At each end of its stroke a small carriage must meet a polyurethane stop whose 11 mm face, rimmed with steel, lies 0.75 mm inside a 14 mm recess in the end plate, while the carriage itself is still 3.25 mm short of that plate. The stop then gives, and the carriage closes to under 3 mm. This part makes the contact. Its seat is the carriage's flat aluminium end face, the datum, with an M5 hole on the stop's axis, threaded 9.3 mm deep and chamfered to 5.6 mm at its mouth. Blows reach 1,350 N, five times a minute. The slides take 2,400 of these parts a year, two in each.

The contact face has to stand 3.25 + 0.75 = 4 mm off the carriage, so that is the head's height. A hexagon 11 mm across flats can be tightened with an ordinary spanner. It measures 12.7 mm over the corners, which leaves about 0.65 mm a side in the 14 mm recess.

Under the head about 80 mm² bears on the aluminium. That makes 1,350 / 80 = 17 MPa, so the thread doesn't carry the blow. A 1.3 mm relief below the head lets it seat flat, and the 8 mm shank stays clear of the end of the thread. Threadlocker keeps the blows from working it loose.

Hexagon bar gives the flats for nothing, so the only work is turning the face, chamfer, relief and M5 thread. Free-cutting steel suits that, with nickel plating against rust.

The part in build123d (millimetres):

```python
"""Striker."""

import math
from build123d import *

M5 = (5, 0.8)
M5_RELIEF_D, M5_RELIEF_W = 3.9, 1.3
HEXAGON_LAND = 0.2  # a head's flat face is this much under its flats
STRIKER_AF, STRIKER_HEAD = 11, 4
STRIKER_L = 8


def half_section(*points):
    """A sketch to revolve about z, from (diameter, z) points."""
    with BuildSketch(Plane.XZ, mode=Mode.PRIVATE) as section:
        Polygon(*[(d / 2, z) for d, z in points], align=None)
    return section.sketch


flats = STRIKER_AF
head = STRIKER_HEAD
length = STRIKER_L

corners, lead = flats / math.cos(math.radians(30)), (M5[0] - M5_RELIEF_D) / 2
with BuildPart() as screw:
    with BuildSketch():
        RegularPolygon(flats / 2, 6, major_radius=False)
    extrude(amount=head)
    face = flats - HEXAGON_LAND
    drop = (corners + 1 - face) / 2 * math.tan(math.radians(30))
    revolve(half_section((face, head), (corners + 1, head - drop), (corners + 1, head)), Axis.Z, mode=Mode.SUBTRACT)
    revolve(half_section((0, 0), (M5_RELIEF_D, 0), (M5_RELIEF_D, -M5_RELIEF_W), (M5[0], -M5_RELIEF_W),
                         (M5[0], lead - length), (M5_RELIEF_D, -length), (0, -length)), Axis.Z)

result = screw.part
```
